- Job: lets users of a small robot bolt equipment anywhere along its deck, with the slot nuts they already own (series 20, for 6 mm slots).
- Two per robot, 400 a year.
- It lies on a flat deck that reaches 144 mm either side of the middle. Crossbeams hold that deck up from 80 mm outward; between them it is thin sheet and carries little.
- Threads below it, on its centreline: M3 at 40 and 68 mm either side of the middle. The outer pair also holds the whole deck down and is undone for service.
- Users' nuts must be able to slide past whatever holds the rail.
- Load: a 10 kg payload, 98 N, all on one rail if it sits to one side.
- Handled often, indoors.

Standard nuts call for a standard slot, and a bought 6063 profile brings it ready-made. The shop only saws it to 280 mm, drills it and deburrs it. A plain saw cut would leave both ends sharp, where hands brush past and users feed in their nuts, so all their edges, those of the slot too, are broken by 0.3 mm.

The section is 20 x 10 mm. It bridges 160 mm between the crossbeams: 98 N in the middle gives 98 x 160 / 4 = 3,920 N mm, on a section modulus of some 220 mm³ about 18 MPa, so it can stay this low. The slot is 6.2 mm wide between lips 1.8 mm thick, and 11 mm wide below them.

The fixing has to stay out of the nuts' way. Four countersunk M3 holes go through the 3.6 mm slot floor, with 2.3 mm left under the cone. The countersink is 6.0 mm across, so head and tool both pass down the 6.2 mm slot. With the heads about flush, nuts keep some 4.4 mm of height under the lips and slide over them, and the deck screws can be reached from above.

The part in OpenSCAD (millimetres):

```openscad
// Rail.

$fn = 96;

RAIL_L = 280;
RAIL_W = 20;
RAIL_H = 10;
RAIL_BORE = 4;
RAIL_BORE_AT = [7, 3];
// slot of series 20 profiles
SLOT_W = 6.2;
SLOT_LIP = 1.8;
SLOT_INNER = 11;
SLOT_FLOOR = 3.6;
SLOT_FLOOR_W = 6.2;
RAIL_SCREW_Y = 40;
DECK_SCREW_Y = 68;
RAIL_COUNTERSINK = 6;
BREAK = 0.3;
CLEAR_M3 = 3.4;
SIDES = [-1, 1];
eps = 0.01;

lip = RAIL_H - SLOT_LIP;

module outline() {
    translate([0, RAIL_H / 2])
        offset(r = 1) offset(delta = -1)
            square([RAIL_W, RAIL_H], center = true);
}

module slot_chamber() {
    shoulder = SLOT_FLOOR + (SLOT_INNER - SLOT_FLOOR_W) / 2;
    polygon([
        [-SLOT_FLOOR_W / 2, SLOT_FLOOR], [SLOT_FLOOR_W / 2, SLOT_FLOOR],
        [SLOT_INNER / 2, shoulder], [SLOT_INNER / 2, lip],
        [-SLOT_INNER / 2, lip], [-SLOT_INNER / 2, shoulder]
    ]);
}

module slot_neck() {
    translate([-SLOT_W / 2, lip - 1])
        square([SLOT_W, SLOT_LIP + 1 + eps]);
}

module slot_mouth() {
    low = SLOT_W / 2;
    high = SLOT_W / 2 + 0.6 + eps;
    polygon([
        [-low, RAIL_H - 0.6], [low, RAIL_H - 0.6],
        [high, RAIL_H + eps], [-high, RAIL_H + eps]
    ]);
}

// Bar with a convex section and chamfered ends
module bar() {
    hull() {
        linear_extrude(RAIL_L - 2 * BREAK, center = true) children();
        linear_extrude(RAIL_L, center = true) offset(delta = -BREAK) children();
    }
}

// Lengthwise cut with a convex section that widens at both ends
module channel() {
    linear_extrude(RAIL_L + 2 * eps, center = true) children();
    for (s = [0, 1])
        mirror([0, 0, s])
            hull() {
                translate([0, 0, RAIL_L / 2 - BREAK])
                    linear_extrude(eps) children();
                translate([0, 0, RAIL_L / 2])
                    linear_extrude(eps) offset(delta = BREAK) children();
            }
}

module countersunk_hole() {
    r = CLEAR_M3 / 2;
    head_r = RAIL_COUNTERSINK / 2;
    translate([0, 0, -eps])
        cylinder(r = r, h = SLOT_FLOOR + 2 * eps);
    translate([0, 0, SLOT_FLOOR - (head_r - r)])
        cylinder(r1 = r, r2 = head_r + eps, h = head_r - r + eps);
}

difference() {
    // hands and nuts pass the sawn ends
    rotate([90, 0, 90])
        difference() {
            bar() outline();
            channel() slot_chamber();
            channel() slot_neck();
            channel() slot_mouth();
            for (s = SIDES)
                channel()
                    translate([s * RAIL_BORE_AT[0], RAIL_BORE_AT[1]])
                        circle(RAIL_BORE / 2 - 0.1);
        }
    // the payload's nuts slide over the heads
    for (s = SIDES, x = [RAIL_SCREW_Y, DECK_SCREW_Y])
        translate([s * x, 0, 0])
            countersunk_hole();
}
```
